Under the point where a needle glues turning work we want a flat shelf, to catch drips and to be wiped clean.

It stands on a riser whose top is 108 mm wide and 10 mm deep. Datum: the middle of that top. Four M3 threads, 7 mm deep, lie on its centre line at ±18 and ±46 mm. The gluing point is 2 mm ahead of the datum. The work's axis runs fore and aft, 15 mm up, and its shanks are 8 mm thick. A chuck turns behind: its front face is 14 mm behind the datum and its corners sweep below the shelf's level.

Someone may set a 5 kg fixture down on the front edge. Build quantity is 300 a year.

A plain plate is easiest to wipe, so the shelf is 134 x 35 x 7 mm, milled from 6061-T6 flat bar, with 3 mm corners and an anodised face. Four countersunk M3 screws leave nothing standing up.

Its rear edge lies 12 mm behind the datum, 2 mm clear of the chuck. The rest reaches 23 mm forward, so the gluing point is well inside it. The top is 8 mm below the work's axis: 4 mm under an 8 mm shank, and 1 mm under work whose corners turn within a 14 mm circle. At 16 mm it would rub.

The screw row is 5.5 mm behind the plate's middle. A 50 N load on the front edge acts 18 mm ahead of the riser and pries over its edge, 5 mm from the screws: 50 x 18/5 = 180 N, or 45 N a screw. A 12 mm screw has 5 mm in the thread. Bending stress is below 1 MPa.

The part in CadQuery (millimetres):

```python
"""Shelf. Origin: the middle of its underside, 5.5 mm ahead of the middle of the riser's top; y points to the rear.

RISER_Y and SHELF_Y are the middles of riser and shelf, counted from one line farther forward; only their difference matters here.
"""

import cadquery as cq

CLEARANCE = {3: 3.4, 4: 4.5, 5: 5.5, 6: 6.6, 8: 8.5}
COUNTERSINK = 2.24  # times the thread
RISER_Y = 63
SHELF_W, SHELF_D, SHELF_T, SHELF_Y, SHELF_SCREW_X = 134, 35, 7, 57.5, (-46, -18, 18, 46)


def countersunk(body, points, m):
    return body.pushPoints(points).cskHole(CLEARANCE[m], COUNTERSINK * m, 90)


shelf = (
    cq.Workplane("XY")
    .box(SHELF_W, SHELF_D, SHELF_T, centered=(True, True, False))
    .edges("|Z")
    .fillet(3)
    .faces(">Z")
    .workplane(origin=(0, 0, SHELF_T))
)
shelf = countersunk(shelf, [(x, RISER_Y - SHELF_Y) for x in SHELF_SCREW_X], 3)

result = shelf
```
